A pool robot's upper shell is clamped to its wheeled base by one of these on each side, straddling a 90 mm wheel. Measure from its hinge line, which runs fore and aft. Two 4 mm pins lie on it, between 57.7 and 62 mm either side of the wheel's axle, which is 26 mm higher. The shell's side face is 6.7 mm outboard. Above the wheel the shell has a half-round ridge of 53.5 mm radius about the axle; its crest runs from 3.8 mm inboard to 0.2 mm outboard, then falls away. A slot in the crest, 26 mm long, lies 0.5 to 3.5 mm inboard. Closed, the part holds 65 N upward from a seal and the wet base. It opens by hand and swings out 90 degrees; closed, it stays within the wheel's outer face, 15.7 mm outboard. It lives in chlorinated water; we need 100,000 a year.

The part has to be strong in one direction and springy in another, so I mould it in acetal, with slides for the 4.2 mm eyes. An arch 3 mm thick stands just outside the shell, and its 50.3 mm inner radius clears the tyre by 5.3 mm. A hood reaches inboard and bears on the crest almost exactly above the hinge, so the 65 N has hardly any lever to swing the latch open. It does bend the legs: 32.5 N on 8.5 mm, over a section 11.7 x 3 mm, is about 16 MPa, or 17 with the straight pull added, which acetal carries.

A separate tongue, 1.1 mm thick, keeps the latch shut. Its barb dips 0.8 mm into the slot; lifting it that far over 8 mm strains the tongue by about 2 %. The hood's lead-in rides up the falling side of the ridge and draws the shell down. A finger tab, 26 mm wide at its tip, gives the hand its hold.

The model, in CadQuery:

```python
"""Latch, drawn in its closed place on the robot: X points outboard, Y runs fore and aft, Z is the height above the pool's floor.
The hinge line lies at X = 161.3, Z = 19, and the wheel's axle at Y = 0, Z = 45."""

import math
import cadquery as cq

THIN = 2.0
DRAFT = 1.0
ARCH_R = 53.5
CATCH_X = (157.8, 160.8)
CATCH_Y = 13
BARB_Y = 7
FLOOR_Z = 12
WHEEL_R = 45
LATCH_X = 161.3
LATCH_Z = 19
LATCH_R = (50.3, 62)
LATCH_T = 3
EYE_Y = 58
TAB_TIP, TAB_FLARE = (160, 113), 0.6  # x, z of the latch's finger tab; slope of its sides
EYE_D, HOOD_X, HOOD_END_Z = 4.2, 158.5, 76
LOBE_D, LOBE_AT, HOOD_RIB = 10, (48.5, 79), 32  # round lugs at the hood's ends (y, z); degrees from the top to its ribs
BOTH = (1, -1)


def lean(height, angle=DRAFT):
    return height * math.tan(math.radians(angle))


def rod(d, start, end):
    way = cq.Vector(*end) - cq.Vector(*start)
    return cq.Solid.makeCylinder(d / 2, way.Length, cq.Vector(*start), way)


def ruled(*polygons):
    wires = [cq.Wire.makePolygon([cq.Vector(*p) for p in points], close=True) for points in polygons]
    return cq.Workplane(obj=cq.Solid.makeLoft(wires, True))


def lobe(r, x0, x1, side):
    """A round lug along X that has its full radius at x0 and narrows toward x1."""
    at = cq.Vector(x0, side * LOBE_AT[0], LOBE_AT[1])
    return cq.Solid.makeCone(r, r - lean(x0 - x1), x0 - x1, at, cq.Vector(-1, 0, 0))


def side_pad(y, z, x0, x1):
    """A block drawn along X, with its full size at x0."""
    return ruled(*(
        [(x, y[0] + t, z[0] + t), (x, y[1] - t, z[0] + t), (x, y[1] - t, z[1] - t), (x, y[0] + t, z[1] - t)]
        for x, t in ((x0, 0), (x1, lean(abs(x1 - x0))))
    ))


def hood_box(width):
    return (
        cq.Workplane("XY")
        .box(30, width, 120 - HOOD_END_Z, centered=(False, True, False))
        .translate((150, 0, HOOD_END_Z))
    )


x0 = LATCH_X + LATCH_Z - FLOOR_Z
x1, (inner, outer), top = x0 + LATCH_T, LATCH_R, WHEEL_R + ARCH_R

# rides up the falling side of the shell's ridge on its own lead-in, and bears on the crest just outboard of the hinge
hood = (
    cq.Workplane("XZ", origin=(0, 0, WHEEL_R))
    .polyline([(HOOD_X, ARCH_R + 0.7), (HOOD_X, ARCH_R + 2.6), (x0, ARCH_R + 2.8), (x0, ARCH_R - 0.07), (LATCH_X - 1, ARCH_R + 0.03)])
    .close()
    .revolve(360, (0, 0, 0), (1, 0, 0))
    .intersect(hood_box(120))
    .cut(hood_box(2 * (BARB_Y + 2)))
)
rib = [(x0, top + 2), (x0, WHEEL_R + outer - 1), (HOOD_X + 4, WHEEL_R + outer - 2), (HOOD_X + 1, top + 2)]
rib = ruled(*([(x, j * (0.9 - lean(x0 - x)), z) for x, z in rib] for j in BOTH))
for j in BOTH:
    hood = hood.union(rib.rotate((0, 0, WHEEL_R), (1, 0, WHEEL_R), j * HOOD_RIB))
    hood = hood.union(lobe(LOBE_D / 2, x0, HOOD_X - 0.2, j))

latch = (
    cq.Workplane("YZ", origin=(x0, 0, 0))
    .moveTo(outer, FLOOR_Z)
    .lineTo(outer, WHEEL_R)
    .threePointArc((0, WHEEL_R + outer), (-outer, WHEEL_R))
    .lineTo(-outer, FLOOR_Z)
    .lineTo(-inner, FLOOR_Z)
    .lineTo(-inner, WHEEL_R)
    .threePointArc((0, WHEEL_R + inner), (inner, WHEEL_R))
    .lineTo(inner, FLOOR_Z)
    .close()
    .extrude(LATCH_T)
)
latch = latch.union(
    cq.Workplane("YZ", origin=(x0, 0, 0))
    .pushPoints([(j * LOBE_AT[0], LOBE_AT[1]) for j in BOTH])
    .circle(LOBE_D / 2)
    .extrude(LATCH_T)
)
latch = latch.cut(side_pad((0.45 - BARB_Y, BARB_Y - 0.45), (top - 10, top + 0.2 + lean(LATCH_T)), x1, x0))  # window behind the barb
latch = latch.union(hood)
for j in BOTH:
    latch = latch.cut(lobe(LOBE_D / 2 - THIN, x1, HOOD_X + THIN, j))

barb, tip = CATCH_X[1] - 0.15, CATCH_X[0] + 0.2  # a springy tongue whose barb snaps into the shell's slot
tongue = [(x0, top + 0.2), (barb - 0.3, top + 0.1), (tip, top + 0.5), (tip, top + 1.1), (x0, top + 1.3)]
latch = latch.union(ruled(*([(x, j * (BARB_Y - lean(x0 - x)), z) for x, z in tongue] for j in BOTH)))
latch = latch.union(
    cq.Workplane("XZ", origin=(0, BARB_Y - 1, 0))
    .polyline([(barb + 0.4, top + 0.3), (barb - 0.3, top - 0.8), (barb - 0.8, top - 0.8), (tip, top + 0.5)])
    .close()
    .extrude(2 * BARB_Y - 2)
)  # its ramp runs right to the nose

tab = [(x1, top + 4), (x1, top + 8.7), (TAB_TIP[0] + 1.5, TAB_TIP[1] + 1.5), (TAB_TIP[0], TAB_TIP[1] - 0.5), (x0, top + 7.5), (x0, top + 4)]
latch = latch.union(ruled(*([(x, j * (CATCH_Y + TAB_FLARE * (TAB_TIP[1] - z)), z) for x, z in tab] for j in BOTH)))  # finger tab

for j in BOTH:
    eye = side_pad(sorted((j * EYE_Y, j * outer)), (FLOOR_Z + 1.5, LATCH_Z + 5.5), x0, LATCH_X)
    latch = latch.union(eye)
    latch = latch.union(rod(10.6, (LATCH_X, j * (EYE_Y + 0.15), LATCH_Z), (LATCH_X, j * (outer - 0.15), LATCH_Z)))
latch = latch.cut(rod(EYE_D, (LATCH_X, -70, LATCH_Z), (LATCH_X, 70, LATCH_Z)))

result = latch
```
